On each side of a quadcopter the front and rear arms stick out at 34 degrees to the crosswise axis. We want a tie between them so that a knock can't spread them apart. It carries none of the propellers' lift.

The tie lies flat under both arms and takes M3 button screws from below, with heads 5.7 mm across, into threads in the arms. Put the origin midway between the arms, level with the inner screws, with x outward and y aft. The threads are then at (0, ±91.9) and (7.0, ±96.7). Nothing else is fixed to it and the space below is free. It hangs in the propellers' wash, so keep it narrow, and it should be light. Dry weather. One aircraft takes two, which is 40,000 a year, and left and right should be the same part.

The tie works mainly in tension and carries no lift, so it can be light: phenolic laminate, 2 mm thick. It would buckle early if pushed, but spreading is what it has to stop.

Between the arms it is 10 mm wide, to stay out of the wash. It widens toward each end to take two screws side by side. Two screws per arm hold the angle as well as the distance, which one could not.

The inner edge is straight and the outer one curves gently into the wider ends, without a notch where a crack could start. A small window lightens each end between the waist and the screws.

It is routed from sheet, with plain 3.2 mm holes, since the threads are in the arms. The two ends mirror each other, so the same piece turned round fits the other side.

The part in CadQuery (millimetres):

```python
"""Side brace. Here x = 0 is its straight inner edge, 4.85 mm inward of the inner screws; z = 0 is its underside."""

import math
import cadquery as cq

MOTOR_X, MOTOR_Y = 150, 122.5
ARM_ANGLE = 34  # from the x axis
M3_CLEAR = 3.2
BRACE_T = 2
LUG_X, LUG_Y = (-42.5, -34), 8.2
BRACE_X = 114.5  # its straight inner edge
BRACE_EDGE = [(10, 36, 200), (17.3, 98, 3), (12.6, 102.6, 2), (0, 94, 3)]  # rear half
BRACE_WINDOW = [(9, 68, 1.1), (11.8, 68, 1.1), (14.2, 90.5, 1.1), (9, 86.5, 1.1)]


def sin(angle):
    return math.sin(math.radians(angle))


def cos(angle):
    return math.cos(math.radians(angle))


def plate(corners):
    """A plate of the brace's thickness whose corners (x, y, radius) are rounded."""
    body = cq.Workplane("XY").polyline([corner[:2] for corner in corners]).close().extrude(BRACE_T)
    for x, y, radius in corners:
        body = body.edges(cq.selectors.NearestToPointSelector((x, y, BRACE_T / 2))).fillet(radius)
    return body


def both_ends(corners):
    return corners + [(x, -y, r) for x, y, r in reversed(corners) if y]


def off_arm(u, v):
    """A point of the rear left arm in the aircraft's coordinates."""
    return MOTOR_X + u * cos(ARM_ANGLE) - v * sin(ARM_ANGLE), MOTOR_Y + u * sin(ARM_ANGLE) + v * cos(ARM_ANGLE)


BRACE_BOLTS = [off_arm(u, -LUG_Y) for u in LUG_X]

brace = plate(both_ends(BRACE_EDGE))
for end in (1, -1):
    brace = brace.cut(plate([(x, end * y, r) for x, y, r in BRACE_WINDOW]))

result = (
    brace.faces(">Z")
    .workplane(origin=(0, 0, 0))
    .pushPoints([(x - BRACE_X, end * y) for x, y in BRACE_BOLTS for end in (1, -1)])
    .hole(M3_CLEAR)
)
```
